A robot joint's driver board reads the output angle from a magnet at the far end of this shaft, which turns with the output flange. The magnet is a disc, 3 across and 2.5 thick, magnetised across. Its outer face is the datum and lies 2 from the board. From there the shaft passes a guide bush of 4.6 bore at 7.5 to 10.5, then a hollow rotor shaft of 5.0 bore at 10.5 to 35.6. It ends in a cup fixed to the flange, which has a 2.98 bore from 36.3 to 38.8. The rotor turns up to 950 rpm faster than this shaft. The shaft goes in after the rotor, from the flange's end. The only load is the bush's light friction; 500 are made a year.

Steel that draws the field would short the magnet, so the shaft is austenitic stainless, 303, which also turns well. Both ends are turned on drawn rod, and the outside is then ground.

At 4.5 across it has 0.05 of play a side in the bush and 0.25 in the rotor shaft. The bush therefore guides it, and the rotor shaft stays clear.

The magnet sits inside the end, in a pocket 3.1 across and 2.5 deep, flush with the datum. The wall round it is 0.7. With nothing wider than the shaft itself, the magnet can pass through bush and rotor from the output side.

At the other end a seat of 3.0 is pressed into the cup by 0.02, over 2.5 of length. The step from 4.5 to 3 stops against the cup's face and so sets the magnet's distance from the board.

CAD program (CadQuery, mm):

```python
"""Feedback shaft. Z runs from the magnet's end to the cup; the datum, the magnet's outer face, lies at Z = 9."""

import cadquery as cq

EDGE = 0.3
OUTPUT_MAGNET_D, OUTPUT_MAGNET_T, OUTPUT_MAGNET_PLAY, Z_OUTPUT_MAGNET = 3, 2.5, 0.1, 9
FEEDBACK_D = 4.5
FEEDBACK_SEAT_D = 3
Z_CUP = 45.3
Z_CUP_FLOOR = 47.8

MAGNET_POCKET_D = OUTPUT_MAGNET_D + OUTPUT_MAGNET_PLAY

shaft = (
    cq.Workplane("XY", origin=(0, 0, Z_OUTPUT_MAGNET))
    .circle(FEEDBACK_D / 2)
    .extrude(Z_CUP - Z_OUTPUT_MAGNET)
    .faces("<Z").edges().chamfer(EDGE)
    .faces(">Z").workplane()
    .circle(FEEDBACK_SEAT_D / 2)
    .extrude(Z_CUP_FLOOR - Z_CUP)
    .faces(">Z").edges().chamfer(EDGE)
    .faces("<Z").workplane()
    .hole(MAGNET_POCKET_D, OUTPUT_MAGNET_T)
)

result = shaft
```
